- Datum for all heights: underside of the lower bush, on the rotor's axis.
- The shaft carries one rotor of a toy quadcopter. It turns in two oil-filled bronze bushes, bore 2 mm, at 0 to 3 mm and 12.1 to 15.1 mm.
- Above, an acetal gear is pressed on. Its bore is 1.72 mm, 4.9 mm deep, and opens at 15.2 mm.
- Below, an acetal collar takes the thrust. It is 2 mm long with a 1.72 mm bore, and its top lies at -0.1 mm.
- The shaft goes in from above with its gear already on.
- Loads at 5,000 rpm: 0.5 N upward and 0.7 N sideways from the teeth, at 17.2 mm. Propeller strikes come on top.
- Damp air, no servicing.
- 400,000 a year.

Between gear and collar lies a journal of 1.97 mm, 15.3 mm long, which leaves 0.03 mm in the bushes. Both ends are reduced to 1.8 mm: the lower one must pass through the bushes without scoring them, and the shoulders mark where gear and collar stop. They are tapers only 0.085 mm high, which acetal can ride up, so the press must set both places: the gear's underside 17.3 mm above the shaft's lower end, and the collar flush with that end. With those stops the rotor has 0.2 mm of end play.

The ends are 4.8 mm long for the gear and 2 mm for the collar. Each presses 0.08 mm into its plastic bore, and chamfers start them straight. The program draws both ends plain; they must get a fine knurl, 1.8 mm over its crests, before the shaft is made.

Flight barely loads the shaft. The teeth's 0.7 N acts 3.6 mm above the upper bush's middle: 0.7 x 3.6/(π x 1.8³/32) = 4.4 MPa. The reserve is for propeller strikes.

Stainless 304 resists damp. The blank is headed from wire and the journal ground afterwards, since the bushes need a round, smooth surface.

The part in build123d (millimetres):

```python
"""Rotor shaft. It stands along Z; the brief's datum, the underside of the lower bush, lies at z = 16."""

import functools
from build123d import *

PLAY = 0.1
TRAY_FLOOR = 31
TUBE_Z = 16.2
SHAFT_D = 1.97
SHAFT_END_D = 1.8
SHAFT_GRIP = 4.8
BUSH_L = 3
COLLAR_L = 2
UPPER_BUSH_Z = TRAY_FLOOR + PLAY - BUSH_L
LOWER_BUSH_Z = TUBE_Z - 2 * PLAY  # it stands out of the tube, so the collar runs on bronze alone
JOURNAL = (LOWER_BUSH_Z - PLAY, UPPER_BUSH_Z + BUSH_L + PLAY)


def outline(points, plane=Plane.XY):
    """A face through (a, b) corners; a corner (a, b, c, d) is reached by an arc through (a, b) that ends at (c, d)."""
    edges, here = [], points[-1][-2:]
    for p in points:
        edges.append(Edge.make_line(here, p) if len(p) == 2 else Edge.make_three_point_arc(here, p[:2], p[2:]))
        here = p[-2:]
    return plane * Face(Wire(edges))


def shaft_profile(d=SHAFT_D):
    """Radius and height along the rotor shaft: a journal between two knurled ends, drawn plain at the diameter over the knurl"""
    r, e, (low, high) = d / 2, SHAFT_END_D / 2, JOURNAL
    foot, head = low - COLLAR_L, high + SHAFT_GRIP
    return [(0, foot), (e - 0.15, foot), (e, foot + 0.3), (e, low), (r, low + 0.2), (r, high - 0.2), (e, high), (e, head - 0.3), (e - 0.15, head), (0, head)]


@functools.cache
def make_rotor_shaft():
    with BuildPart() as shaft:
        revolve(outline(shaft_profile(), Plane.XZ), Axis.Z)
    return shaft.part


result = make_rotor_shaft()
```
